A foot pedal releases the leaning column of a stair climber. It swings 13 degrees on this pin, many times a day. Datum: the pedal's middle plane.

- The pedal's hub is 44.4 mm long with a reamed 12 mm bore. A 4 mm spring pin through its middle locks hub and pin together.
- Two 5 mm steel plates carry the pin, in 12.2 mm holes. Their inner faces are 22.5 mm either side of the datum.
- Load: up to 1.8 kN across the pin, brought in by two hooks 18.5 mm either side of the datum.
- It is pushed in from one side, through a 14 mm hole in a wall 73 mm from the datum.
- Damp floors, no greasing; 300 a year.

Since the spring pin locks it to the hub, this pin turns in the two plates, and its surface wears there. I take C45 bright bar, turn and cross-drill it, grind it to 11.95 mm and have it nitrocarburised in a salt bath and oxidised. This stands both wear and damp and adds only about 0.01 mm to the diameter. Zinc plating is too soft: with no grease it rubs off where the pin turns in the plates, and the bare steel rusts there. The grinding lets it slide into the reamed hub by hand.

Strength is no problem. Each hook brings 900 N, 6.5 mm from the middle of its plate: 900 × 6.5 = 5.9 N m, or about 35 MPa in a 12 mm pin and roughly twice that at its cross hole.

The pin is 58 mm long, so it stands 1.5 mm out of each plate and keeps its full bearing if it sits a little to one side. It has no head or groove, because the 4 mm cross hole in its middle and the spring pin keep it in place. Both ends have a 0.5 mm chamfer to find the holes.

The part in OpenSCAD (millimetres):

```openscad
// Pedal pin. C45, drawn as ground; then salt-bath nitrocarburised and oxidised, not zinc-plated.

$fn = 96;

CHAMFER = 0.5;
RUN = 0.05;
PEDAL_PIN = [12, 29];

r = (PEDAL_PIN[0] - RUN) / 2;
end = PEDAL_PIN[1];

// Half the section of a round piece with two like ends: [radius, z].
module shaft_profile() {
    polygon([
        [0, -end],
        [r - CHAMFER, -end],
        [r, -end + CHAMFER],
        [r, end - CHAMFER],
        [r - CHAMFER, end],
        [0, end]
    ]);
}

module pin() {
    difference() {
        rotate_extrude() shaft_profile();
        rotate([0, 90, 0])
            cylinder(r = 2, h = 2 * PEDAL_PIN[0], center = true);
    }
}

pin();
```
